Positions run along the drum's shaft (2 mm) from the left edge of the number band, right positive.
- Last drum of an hour counter: one turn an hour, ten digits, unlike the other drums in colour.
- Driven by an 8-tooth nylon pinion (module 0.7, 20 degrees, shift +0.4), axis 9.8 mm away, teeth from 4.1 to 5.5. Its 14.3 mm wheel runs from 5.5 to 6.9.
- Once a turn it must move an equal carry pinion by a quarter turn, and lock it otherwise. That pinion's teeth lie from -1.5 to -0.1; every other one reaches +0.5.
- The next drum's gear and hub end at -0.9. The frame's wall is at 6.9. A spring pushes the row right with 0.3 N.
- A window, straight across the drum from both pinions, shows the band up to 3.5. The cradle's bore is 15.2 mm.
- Runs dry, -20 to +85 °C.
- 3,000 a year.

Both mating pinions are nylon, so this drum is white acetal: unlike plastics run dry with less wear, and white marks the tenths.

The band is 14.8 mm across, 0.2 clear of the cradle, and 3.5 mm wide. To its right is a full 20-tooth gear, 1.4 mm wide. It overlaps the driving teeth by 0.8 mm and stays 0.6 short of the wheel. To the left are only two teeth, 0.7 mm wide, with a notch of the same depth in the rim between them. For most of a turn the pinion's long teeth ride on the plain rim and can't turn; then the two teeth catch it and the notch lets a long tooth through.

The 4.2 mm hub runs from -0.9 to 6.9, so it alone takes the spring's thrust. A 10 mm hollow from the left thins the moulding. The gate sits in a well, 0.6 mm deep, because the wheel passes that face.

The band is moulded blank and would show no number, so ten black digits are hot-stamped on it before assembly; plain ink holds badly on acetal. They are 3.5 mm tall, of the 4.65 mm that each has round the rim, and 2 mm wide, from 1.1 to 3.1. That keeps them clear of the notch, which ends at 0.7, and of the track up to 0.5, where the pinion's long teeth would rub them off. They stand 36 degrees apart and run clockwise seen from the right, each with its head toward the next. The middle between 9 and 0 lies opposite the notch, so that the carry falls as 9 gives way to 0 in the window; a pin in the notch sets the drum under the stamp.

The part in CadQuery (millimetres):

```python
"""Tenths drum."""

from math import acos, cos, pi, radians, sin, tan
import cadquery as cq

SLIP = 0.1
ROOT = 0.5
DRUMS = 7
DRUM_PITCH = 4.1
FIRST_BAND = -14.7
BAND_W = 2.5
TENTHS_W = 3.5
DRUM_D = 14.8
DRUM_HUB = 4.2
DRUM_CORE = 10
TOOTH_W = 0.7
LOCK_W = 0.6
GEAR_W = 1.4
END_PLAY = 0.1
AXLE_D = 2
AXLE_BORE = AXLE_D + SLIP
WELL_D, WELL_DEPTH = 2.4, 0.6  # a well keeps a gate's stub below a face that something runs past
TENTHS_GATE = (4, 0)
DRUM_M = 0.7
DRUM_TEETH = 20
PRESSURE_ANGLE = 20
DRUM_SHIFT = 0.4
BACKLASH = 0.12
WALL_RIGHT = 16.8
BANDS = [FIRST_BAND + DRUM_PITCH * k for k in range(DRUMS)]


def root_radius(teeth, module, shift):
    return module * (teeth / 2 - 1.25 + shift)


def tooth_gap(teeth, module, shift, tip_d, depth):
    """The room between two involute teeth, on the x axis."""
    alpha = radians(PRESSURE_ANGLE)
    base, root = module * teeth / 2 * cos(alpha), root_radius(teeth, module, shift)
    width = module * (pi / 2 - 2 * shift * tan(alpha)) + BACKLASH / 2

    def flank_angle(radius):
        roll = acos(min(1, base / radius))
        return width / (module * teeth) - tan(alpha) + alpha + tan(roll) - roll

    start, end = max(base, root + 0.05), tip_d / 2 + 0.05
    radii = [start + (end - start) * k / 4 for k in range(5)]
    upper = [(r * cos(flank_angle(r)), r * sin(flank_angle(r))) for r in radii]
    lower = [(x, -y) for x, y in reversed(upper)]
    foot = (root * cos(flank_angle(start)), root * sin(flank_angle(start)))
    return (
        cq.Workplane("XY")
        .moveTo(foot[0], -foot[1])
        .threePointArc((root, 0), foot)
        .lineTo(*upper[0])
        .spline(upper[1:], includeCurrent=True)
        .lineTo(end + 0.5, 0)
        .lineTo(*lower[0])
        .spline(lower[1:], includeCurrent=True)
        .close()
        .extrude(depth)
    )


def gear(teeth, module, shift, tip_d, width):
    gap = tooth_gap(teeth, module, shift, tip_d, width).val()
    gaps = cq.Workplane("XY").polarArray(0, 0, 360, teeth).eachpoint(lambda loc: gap.moved(loc))
    return cq.Workplane("XY").circle(tip_d / 2).extrude(width).cut(gaps)


def drum(band_w, gear_w, hub_end):
    """Two carry teeth, the number band, whose rim locks the pinion, and a full gear."""
    band = (
        cq.Workplane("XY")
        .circle(DRUM_D / 2)
        .extrude(band_w)
        .cut(tooth_gap(DRUM_TEETH, DRUM_M, -DRUM_SHIFT, DRUM_D, LOCK_W + END_PLAY))
    )
    carry = (
        gear(DRUM_TEETH, DRUM_M, -DRUM_SHIFT, DRUM_D, TOOTH_W)
        .intersect(cq.Workplane("XY").box(DRUM_D, 4, TOOTH_W, centered=(False, True, False)))
        .union(cq.Workplane("XY").circle(root_radius(DRUM_TEETH, DRUM_M, -DRUM_SHIFT)).extrude(TOOTH_W))
        .translate((0, 0, -TOOTH_W))
    )
    full_gear = gear(DRUM_TEETH, DRUM_M, -DRUM_SHIFT, DRUM_D, gear_w).translate((0, 0, band_w))
    core = cq.Workplane("XY", origin=(0, 0, -TOOTH_W)).circle(DRUM_CORE / 2).extrude(BAND_W)
    # the hub bears on the next drum, and so sets the pitch
    hub = (
        cq.Workplane("XY", origin=(0, 0, hub_end))
        .circle(DRUM_HUB / 2)
        .extrude(-(hub_end + DRUM_PITCH - BAND_W - TOOTH_W))
    )
    core_end = BAND_W - TOOTH_W
    reach = DRUM_CORE / 2 + 0.1
    core_circles = cq.selectors.BoxSelector(
        (-reach, -reach, core_end - 0.05), (reach, reach, core_end + 0.05), boundingbox=True
    )
    return (
        band.union(carry)
        .union(full_gear)
        .cut(core)
        .union(hub)
        .edges(core_circles)
        .fillet(ROOT)
        .faces(">Z")
        .workplane(origin=(0, 0, 0))
        .hole(AXLE_BORE)
    )


# the cluster wheel runs past this face
well = (
    cq.Workplane("XY", origin=(*TENTHS_GATE, TENTHS_W + GEAR_W))
    .circle(WELL_D / 2)
    .extrude(-WELL_DEPTH)
)

# the band is moulded blank; its ten digits are hot-stamped, with the middle between 9 and 0 opposite the notch
result = drum(TENTHS_W, GEAR_W, WALL_RIGHT - BANDS[-1]).cut(well)
```
